At the ends of a small ball-screw slide, something solid has to catch the carriage if the software limit fails. The motor can then push with 280 N.

Measure from the inner face of the aluminium end piece. The carriage must meet the rubber when its face is 17.0 mm away. The rubber is a bought bumper, 5.5 mm across and 1.5 thick, with a push-in stem for a 3 mm hole, 3 mm long. The end piece offers a reamed hole of 2.98 mm, at least 3.5 deep, with a 0.3 mm chamfer.

Space is tight around that hole's axis: the guide rail's top passes 3.2 mm below it and the ball nut's flange 3.3 mm above. Thirty a year, and nobody should have to adjust them.

Seventeen millimetres less the 1.5 mm bumper leaves a post 15.5 mm long. That length is fixed by turning, so there is nothing to set.

The post is 5.5 mm in diameter, the same as the bumper. It clears the rail by 0.45 mm and the nut's flange by 0.55 mm. A 3 mm spigot, 3 mm long, presses into the end piece with 0.02 mm of interference. The shoulder carries the load, not the spigot: outside the hole's chamfer it has 13.7 mm², so 280 N presses on the aluminium with 20 MPa.

The other end has a 3 mm hole, 3.5 deep, for the bumper's stem. Round that hole the steel sees 280 / 16.7 = 17 MPa. Stainless 303 turns cleanly from bar and needs no plating inside the slide.

CAD program (CadQuery, mm):

```python
"""Stop post."""

import cadquery as cq

LEAD_IN = 0.3
STROKE = 100
BODY_L = 180
END = BODY_L / 2
SADDLE_L = 44
BUMPER_D = 5.5
BUMPER_T = 1.5
BUMPER_STEM = 3
STEM_L = 3
OVERRUN = 1
POST_L = END - SADDLE_L / 2 - BUMPER_T - (STROKE / 2 + OVERRUN)


def make_stop_post(length):
    """z = 0 on the end piece's inner face, and +z points toward the carriage; the spigot is pressed into the end piece."""
    return (
        cq.Workplane("XY")
        .circle(BUMPER_D / 2)
        .extrude(length)
        .faces(">Z")
        .workplane()
        .hole(BUMPER_STEM, STEM_L + 0.5)
        .faces("<Z")
        .workplane()
        .circle(BUMPER_STEM / 2)
        .extrude(STEM_L)
        .faces("<Z")
        .edges()
        .chamfer(LEAD_IN)
    )


result = make_stop_post(POST_L)
```
